At each end of a polyethylene transit case, one part must hold two swivel castors, 400 mm apart, upright under the soft floor and let them slide out toward that end without tools; 3,000 are needed a year. From each castor's centre, x toward the end, its plate is 100 long, 85 wide and 3 thick, with a swivel race of up to 28 mm radius just below; the plate bears on a flat pad 106 x 132 mm that stands 14 mm below the rest of the floor; from x = -96 back, a band across the floor stands 12 mm below it. A bought spring catch has its M6 root at (36, 49), a 7.6 mm button at (-40, 30) that must reach the plate, and a tab near (-55, 26) to be drawn down by finger; a castor may carry 550 N on a wheel that trails 38 mm, and the shell grows by 0.0002 per K over ±30 K.

The wheel's trail turns 550 N into 21 N·m that tries to tilt the castor. One 3 mm plate of S235 steel, 518 mm across, ties both castors together. It is laser cut, bent once and powder coated.

A flange 20.5 mm high along the back stiffens it and bears on the floor behind the pads. Even alone, at 3 × 20.5² / 6 = 210 mm³, the flange sees 100 MPa.

Slots 64 mm wide open to the front let the swivels in, and their round ends stop them. Spacers 3.5 mm high leave room for the 3 mm castor plate.

The eight bolt holes are slots, 9 x 6.6 mm, long across the case. An M6 bolt has 1.5 mm each way, which matches 249 × 0.0002 × 30 at the farthest one. A short slot passes the catch's button, and a 20 mm hole lets a finger reach its tab.

The part in CadQuery (millimetres):

```python
"""Castor receiver. Spans the floor and keeps both castors of one end upright; x toward that end, y across the case.
The origin is midway between the castors' centres, at the plate's underside; z is up."""

import cadquery as cq

CASE_H = 568
RIB_H = 12
PAD_Z = -286
RECEIVER_X = (-94, 50)
RECEIVER_W = 518
RECEIVER_T = 3
RECEIVER_SLOT = (92, 64)
RECEIVER_BOLTS = (72, 98)
SEAT_D = 3.5
RECEIVER_H, BOLT_SLOT = RECEIVER_T + SEAT_D + RIB_H - CASE_H / 2 - PAD_Z, (9, 6.6)  # the flange bears under the floor, beside the band
CASTOR_X = 200
CASTOR_HOLES = (80, 60)
CATCH = (-CASTOR_HOLES[0] / 2, CASTOR_HOLES[1] / 2)
CATCH_SLOT, FINGER, FINGER_D = (11, 8.4), (-66, 24), 20  # in the receiver, for the catch's button and for a finger at its tab


def at_castors(x, y):
    """The same point at each of the two castors."""
    return [(x, y - CASTOR_X), (x, y + CASTOR_X)]


t = RECEIVER_T
back, front = RECEIVER_X
bolts = [
    point
    for x in (-RECEIVER_BOLTS[0] / 2, RECEIVER_BOLTS[0] / 2)
    for y in (-RECEIVER_BOLTS[1] / 2, RECEIVER_BOLTS[1] / 2)
    for point in at_castors(x, y)
]

# the plate and its flange, bent to an inside radius of t
plate = (
    cq.Workplane("XZ")
    .polyline([(back, 0), (front, 0), (front, t), (back + t, t), (back + t, RECEIVER_H), (back, RECEIVER_H)])
    .close()
    .extrude(RECEIVER_W / 2, both=True)
    .edges("|Y and <X and <Z")
    .fillet(2 * t)
    .edges(cq.selectors.NearestToPointSelector((back + t, 0, t)))
    .fillet(t)
)

result = (
    plate.copyWorkplane(cq.Workplane("XY"))
    .pushPoints(at_castors(front, 0))
    .slot2D(sum(RECEIVER_SLOT), RECEIVER_SLOT[1])  # its end stops the castor
    .cutBlind(t)
    .edges("|Z")
    .edges(">X")
    .fillet(4)
    .copyWorkplane(cq.Workplane("XY"))
    .pushPoints(bolts)
    .slot2D(*BOLT_SLOT, angle=90)  # the shell grows and shrinks along these
    .cutBlind(t)
    .copyWorkplane(cq.Workplane("XY"))
    .pushPoints(at_castors(*CATCH))  # behind the swivel, clear of its way in
    .slot2D(*CATCH_SLOT, angle=90)
    .cutBlind(t)
    .copyWorkplane(cq.Workplane("XY"))
    .pushPoints(at_castors(*FINGER))
    .circle(FINGER_D / 2)
    .cutBlind(t)
)
```
